The cover of a round vacuum gauge protects its boards and takes the cable's forces down to the steel base. Heights are above the cover's rim.

- Base: a 39.7 step rising 5.5 inside the rim, which rests on a lip 41 across. M2 threads at 3.5 high, at 0, 90 (rear) and 180 degrees, for screws with 3 mm countersunk heads.
- Circuit boards 38.5 across inside.
- A D-sub plug, shell 17.7 x 9.2, is centred on top, the wide side of its D in front, its flange held up against the ceiling at 34.9. Its 4-40 posts stand 12.5 either side, 5.7 high on 0.6 washers; post tops must be 6.35 to 7.1 above the flange.
- A 3 mm status light, 14 in front of centre, shows through.
- Room air must get in.
- Earths the plug's shell to the base.
- Loads at the plug: 50 N down, 30 N sideways at 41.8 high.
- 5,000 a year.

A thin, seamless steel cup suits drawing: turned from bar, it would waste over nine tenths of the metal. The blank is about 86 across, 2.1 times the finished diameter, so it needs two draws. I use 304, 0.6 thick, with a 2.5 outside radius at the top, which leaves 1.9 inside, over three thicknesses.

The 0.6 top also sets the plug correctly: with washer and post it gives 6.9.

The bore is 39.8, a slip fit on the step. The rim is ground flat to stand on the lip, so downward force goes straight into the base. Tipped towards the rear by 30 N, the cover pulls on the two side screws with 30 x 41.8 / 20.5 = 61 N, about 31 N each. Their countersinks are 0.4 deep, within the wall, and the clamped metal carries the earth.

The plug's opening has 0.3 of clearance all round, and the post holes are 3.3. The light's hole is also 3.3, and the gap round the light lets room air in. All holes are made after drawing, which would distort them.

The model, in CadQuery:

```python
"""Can. Origin at the centre of the top's outer face; the rim is at z = -35.5."""

from math import cos, radians, tan
import cadquery as cq

CAN_D = 41
CAN_H = 35.5
CAN_R = 2.5
WALL = 0.6
CAN_SCREW_UP = 3.5
CAN_SCREW_HEAD = 3
CAN_SCREW_HOLE = 2.2
CAN_SCREW_WAYS = [(-1, 0), (1, 0), (0, 1)]
LED_Y = -14
LED_HOLE = 3.3
CAN_HOLES = [((x * CAN_D / 2, y * CAN_D / 2, CAN_SCREW_UP - CAN_H), (x, y, 0)) for x, y in CAN_SCREW_WAYS]
SHELL_L = 17.7
SHELL_W = 9.2
SHELL_R = 2.8
SHELL_SLOPE = 10
CUTOUT_GAP = 0.3
POST_X = 12.5
POSTS = [(-POST_X, 0), (POST_X, 0)]
POST_HOLE = 3.3


def d_corners(grow):
    """Corners (x, y) of the plug's D, grown all round; its wide side is in front."""
    slope, y = radians(SHELL_SLOPE), SHELL_W / 2 + grow
    waist = SHELL_L / 2 - SHELL_R - (SHELL_W / 2 - SHELL_R) * tan(slope) + (SHELL_R + grow) / cos(slope)
    return [(sx * (waist - sy * y * tan(slope)), sy * y) for sx, sy in ((-1, -1), (1, -1), (1, 1), (-1, 1))]


def d_shape(grow):
    corners = d_corners(grow)
    return cq.Sketch().polygon(corners + corners[:1]).vertices().fillet(SHELL_R + grow)


can = (
    cq.Workplane("XY")
    .circle(CAN_D / 2)
    .extrude(-CAN_H)
    .faces(">Z")
    .edges()
    .fillet(CAN_R)
    .faces("<Z")
    .shell(-WALL)
)
can = (
    can.cut(cq.Workplane("XY").placeSketch(d_shape(CUTOUT_GAP)).extrude(-WALL))
    .cut(cq.Workplane("XY").pushPoints(POSTS).circle(POST_HOLE / 2).extrude(-WALL))
    .cut(cq.Workplane("XY").center(0, LED_Y).circle(LED_HOLE / 2).extrude(-WALL))
)
for at, out in CAN_HOLES:
    can = (
        can.copyWorkplane(cq.Workplane(cq.Plane(origin=at, normal=out)))
        .pushPoints([(0, 0)])
        .cskHole(CAN_SCREW_HOLE, CAN_SCREW_HEAD, 90, depth=2 * WALL)
    )

result = can
```
